- Two of these, on one upright shaft, swing a film idler against a spring; the swing sets a motor's speed.
- Datum: shaft axis; angles from the line to the idler.
- Shaft 12 mm; both arms must turn with it.
- Idler: M5 end screw at radius 60.
- Spring: hangs on an M6 screw at radius 40, 80 degrees round, on the upper arm only. It pulls up to 165 N, 13.5 mm below the arm's underside.
- Stops, upper arm only: 13 mm screw heads on radius 40, at 107.5 and -57.5 degrees, for a 30 degree swing.
- An inductive sensor looks down from 3 mm above the upper arm, at radius 34 and 7 degrees, and reads how far the arm covers it.
- Yearly need: 600.

The sensor decides the material: it reads metal, and steel best. So the arm is S235 sheet, and its own edge is the target.

It has two limbs, one to the idler and a shorter one to the spring. Their width follows from the stops: 40 sin 27.5 - 6.5 = 12 mm each side, so 24. One limb meets each stop.

At 3 mm thick the spring's 6.6 N m bends the section beside the shaft's hole to 26 MPa. Because the spring pulls 15 mm below the middle of the sheet, it also twists its limb, with about 37 MPa. Both are small.

The M6 hole is tapped in the sheet, the M5 hole is clear at 5.5, and the shaft's hole is 12.2 for welding.

The lower arm needs no spring limb, but making both alike leaves one drawing and no way to mix them up. They are laser-cut and zinc plated with the shaft.

The part in FreeCAD (millimetres):

```python
"""Dancer arm."""

import math
import FreeCAD as App
import Part
from FreeCAD import Vector


def polar(radius, angle, centre=(0, 0)):
    return centre[0] + radius * math.cos(math.radians(angle)), centre[1] + radius * math.sin(math.radians(angle))


ARM_T = 3
DANCER_R = 60
DANCER_W = 24
DANCER_D = 12
HOOK_R = 40
HOOK_ANGLE = 80


def window(x0, x1, y0, y1, radius):
    plate = Part.makeBox(x1 - x0, y1 - y0, ARM_T, Vector(x0, y0, 0))
    corners = [e for e in plate.Edges if abs(e.CenterOfMass.z - ARM_T / 2) < 1e-6]
    return plate.makeFillet(radius, corners)


def holes(d, points):
    return [Part.makeCylinder(d / 2, ARM_T + 2, Vector(x, y, -1)) for x, y in points]


arm = window(-DANCER_W / 2, DANCER_R + DANCER_W / 2, -DANCER_W / 2, DANCER_W / 2, 11)
hook = window(-DANCER_W / 2, HOOK_R + DANCER_W / 2, -DANCER_W / 2, DANCER_W / 2, 11)
arm = arm.fuse(hook.rotated(Vector(0, 0, 0), Vector(0, 0, 1), HOOK_ANGLE)).removeSplitter()
arm = arm.cut(
    holes(DANCER_D + 0.2, [(0, 0)])
    + holes(5.5, [(DANCER_R, 0)])
    + holes(6, [polar(HOOK_R, HOOK_ANGLE)])
)

result = arm
Part.show(result)
```
